After the coils are drawn into a stator, each slot has to be closed so that no wire of 0.67 mm can slip out through its 1.5 mm mouth and touch the rotor or the tooth tips. The closing piece lies under the tooth tips at a radius of 16.6 mm from the shaft axis, inside a liner that is 94 mm long and leaves 2.25 mm between its legs there, widening by 0.26 mm for each millimetre outward. It goes in lengthwise with the coils, sees 165 V and 130 °C, and is needed 72,000 times a year.

The mouth is more than twice as wide as a wire, so it needs a bridge, and copper beside the tooth tips needs insulation. One folded U of polyester film does both. Its back spans the mouth under the tooth tips and its legs run outward along the liner.

The legs reach 3 mm out. Past the 0.5 mm corners they lap the liner by 2.5 mm, so there is no straight gap from copper to iron. They open with the slot's flanks, 7.5° each, and spring against the liner until the varnish fixes them.

The film is 0.19 mm thick, to stay stiff where it crosses the mouth unsupported. It is 94 mm long, to end level with the liner. Blanks are cut on a steel-rule die and folded hot.

The part in OpenSCAD (millimetres):

```openscad
// Slot wedge.

$fn = 96;

CORE_L = 90;
SLOTS = 24;
TOOTH = 1.8;
SLOT_IN = 16.6;
SLOT_OUT = 25;
LINER_T = 0.15;
LINER_L = CORE_L + 4;
WEDGE_T = 0.19;
WEDGE_LEG = 3;
WEDGE_R = 0.5;

function slot_width(r, inset) =
    let (half = 180 / SLOTS)
    2 * r * tan(half) - (TOOTH + 2 * inset) / cos(half);

// A slot between parallel teeth, from radius start outward, inset from its walls; corner rounds its ends.
module slot(inset, start, corner) {
    end = SLOT_OUT - inset;
    y_start = slot_width(start, inset) / 2;
    y_end = slot_width(end, inset) / 2;
    offset(r = corner)
        offset(delta = -corner)
            polygon([[start, -y_start], [end, -y_end], [end, y_end], [start, y_start]]);
}

// A U of film that caps the coil; its legs spring against the liner's and lap them.
module wedge_section() {
    intersection() {
        difference() {
            slot(LINER_T, SLOT_IN, WEDGE_R);
            slot(LINER_T + WEDGE_T, SLOT_IN + WEDGE_T, WEDGE_R - WEDGE_T);
        }
        translate([0, -SLOT_OUT / 2])
            square([SLOT_IN + WEDGE_LEG, SLOT_OUT]);
    }
}

linear_extrude(height = LINER_L, center = true)
    wedge_section();
```
